Near the end of a pneumatic cylinder's stroke, a nose on the piston enters the end cap, and this part must then shut the gap round it, so that trapped air slows the load. When the piston starts back, incoming air must pass the part freely, the other way.

Take the floor of the part's seat as zero and measure toward the piston. The seat is 36 mm across and reaches to 5 mm. From there to 6.5 mm the cap narrows to 33 mm. Behind the floor is a 30 mm recess, fed through a 6 mm passage. The nose is 28 mm across, with a 2.5 mm long taper to 26 mm at its tip. It must be sealed at 7.5 mm from the floor. The piston's face stops at 9 mm.

Trapped air reaches 10 bar; entry speed is up to 800 mm/s; -20 to 70 °C. Quantity: 20,000 a year.

The part has to be a seal one way and an open valve the other, so it floats. It is compression moulded in NBR, soft enough to be pushed past the cap's 33 mm lip and spring out to 35 mm behind it.

Its body is 4.5 mm high in a 5 mm seat. Trapped air presses its flat back on the floor and its lip on the nose. The lip is 27.2 mm inside, 0.4 mm tight all round, and the nose's taper opens it. It reaches to 8 mm, so even when lifted by 0.5 mm it stays clear of the piston.

On the return, air lifts the ring off the floor. The gap there is about π x 30 x 0.5 = 47 mm². Air then flows round the outside and through six notches of 5 x 1.5 mm in the front rim, 45 mm² in all. Both exceed the 28 mm² of the feed passage, so the ring doesn't throttle the start.

CAD program (build123d, mm):

```python
"""Cushion ring. Its back shuts on the seat's floor and its lip on the nose; incoming air lifts it against the cap's lip and passes through the notches.

z = 0 is its back, on the seat's floor, and the piston lies toward -z."""

from build123d import *

EDGE = 0.3
LEAD_IN = 0.5
SPIGOT_H = 6
RING_SEAT_Z = 0.5
RING_LIP_T = 1.5
RECESS_D = 30
RING_SEAT_W = SPIGOT_H + RING_SEAT_Z - RING_LIP_T
NOSE_D = 28
SQUEEZE = 0.4
LIP_T = 1.1
CUSHION_D, CUSHION_FLOAT, CUSHION_WALL, NOTCH_W, NOTCH_DEPTH = 35, 0.5, 1.4, 5, 1.5
CUSHION_H = RING_SEAT_W - CUSHION_FLOAT
CUSHION_LIP_H = 7.5  # from the seat's floor to the sealing edge
CHANNELS = 6


def section(*points):
    """A half section through (radius, z) points, to revolve about z."""
    with BuildSketch(Plane.XZ) as half:
        with BuildLine():
            Polyline(*points, close=True)
        make_face()
    return half.sketch


outer, lip, hollow = CUSHION_D / 2, NOSE_D / 2 - SQUEEZE, CUSHION_D / 2 - CUSHION_WALL
root, lip_end = NOTCH_DEPTH - CUSHION_H, -CUSHION_LIP_H - LEAD_IN
with BuildPart() as ring:
    revolve(section((RECESS_D / 2 - EDGE, 0), (outer - LEAD_IN, 0), (outer, -2 * LEAD_IN), (outer, -CUSHION_H), (hollow, -CUSHION_H),
                    (hollow, root), (hollow - LIP_T / 2, root), (lip + LIP_T, lip_end), (lip + EDGE, lip_end), (lip, -CUSHION_LIP_H)), Axis.Z)
    with BuildSketch(Plane.XY.offset(-CUSHION_H)):
        with PolarLocations(outer, CHANNELS):
            Rectangle(2 * (CUSHION_WALL + EDGE), NOTCH_W)
    extrude(amount=NOTCH_DEPTH, mode=Mode.SUBTRACT)

result = ring.part
```
